Dust and mop splashes get in above the side doors; close that slit. Each door shuts against a flat steel rail behind its upper edge. In mm, heights are from the floor and y runs astern from the drive axle.

- Rail face: 680 to 705 high, from y = 13 to a slanted end at y = 166 (bottom) and 156 (top).
- Door: inner face 1.6 outside the rail, upper edge 692 high, front edge at y = 17. Its rear edge slants with the rail's end. A notch for a stop button, 46 wide, cuts into the upper edge at y = 68. It ends in a half circle, lowest at 634.
- Button's plate: steel, behind the notch and flush with the rail's face, from y = 38 to 98 and from the rail down to 628.
- Roof sheet: inner face 2.0 outside the rail, lower edge 694 high.

A hand-turned latch pulls the door shut, so closing must stay light. There are two doors on each machine, 300 a year in all.

The slit is the 2 mm between door and roof sheet, and both lie close over the same rail. One flat strip of foam on the rail can therefore seal against both.

The foam is 2.4 mm thick. The door squeezes it to 1.6 mm, by a third, and the roof sheet to 2.0 mm. The strip runs from 688 to 703 high, so the door presses on only 4 mm of its height and the latch stays easy to turn. The roof sheet covers the other 9 mm above the slit.

It starts at y = 20, just inside the door's front edge, and its rear end is cut at the door's slant, so no foam shows at either end. At the stop button's notch the door doesn't reach the strip. A strip alone would leave 46 of the slit's 140 mm open there, and splashes would run in behind the door round the notch's edge. So a loop hangs from the strip round the notch, 4 mm wide from the notch's edge outward and down to 630, where the button's plate backs it all the way. With the loop, the door presses on about 920 mm² of foam instead of 350; at some 0.03 N/mm² for soft foam that takes 28 N, still light for the latch. Strip and loop are one flat outline, which is laser cut from sheet and needs no tool.

CAD program (FreeCAD, mm):

```python
"""Door seal, drawn lying flat: x runs astern from the drive axle, y is the height from the floor, and z is the foam's thickness, from the rail's face outward."""

import math
import FreeCAD as App
import Part
from FreeCAD import Vector

SEAM_Y = 16  # between the front shell and the doors
BACK_Y, BACK_Z, BACK_LEAN = 274, 405, 22  # a point of the doors' slanted rear edge, and its lean
HINGE_Z = 428
LOCK_RAIL_Z = (680, 705)
DOOR_Z = (HINGE_Z + 4, 692)
SEAL_T = 2.4
SEAL_LAP = 4  # how far the door's edge reaches over the foam, also round the notch
SIDE_STOP_AT, SIDE_STOP_NOTCH = (68, 657), 46  # the stop button, and the width of the door's notch round it


def tan(degrees):
    return math.tan(math.radians(degrees))


def cos(degrees):
    return math.cos(math.radians(degrees))


def back_y(z):
    return BACK_Y - (z - BACK_Z) * tan(BACK_LEAN)


def side_outline(front, heights, behind):
    """In the side view: from y = front back to the slanted edge, and so far behind it."""
    return [(front, heights[0]), *[(back_y(z) + behind / cos(BACK_LEAN), z) for z in heights], (front, heights[1])]


def make_notch(radius):
    """Round below the stop button, and straight up to the door's top edge."""
    x, y = SIDE_STOP_AT
    top = DOOR_Z[1]
    left, right = Vector(x - radius, y, 0), Vector(x + radius, y, 0)
    top_left, top_right = Vector(x - radius, top, 0), Vector(x + radius, top, 0)
    outline = Part.Wire([
        Part.Arc(left, Vector(x, y - radius, 0), right).toShape(),
        Part.LineSegment(right, top_right).toShape(),
        Part.LineSegment(top_right, top_left).toShape(),
        Part.LineSegment(top_left, left).toShape(),
    ])
    return Part.Face(outline).extrude(Vector(0, 0, SEAL_T))


def make_door_seal():
    # the loop round the notch, which the strip closes at the top
    loop = make_notch(SIDE_STOP_NOTCH / 2 + SEAL_LAP).cut(make_notch(SIDE_STOP_NOTCH / 2))
    points = [Vector(x, y, 0) for x, y in side_outline(SEAM_Y + 4, (DOOR_Z[1] - SEAL_LAP, LOCK_RAIL_Z[1] - 2), -4)]
    strip = Part.Face(Part.makePolygon(points + points[:1])).extrude(Vector(0, 0, SEAL_T))
    return strip.fuse(loop).removeSplitter()


result = make_door_seal()
Part.show(result)
```
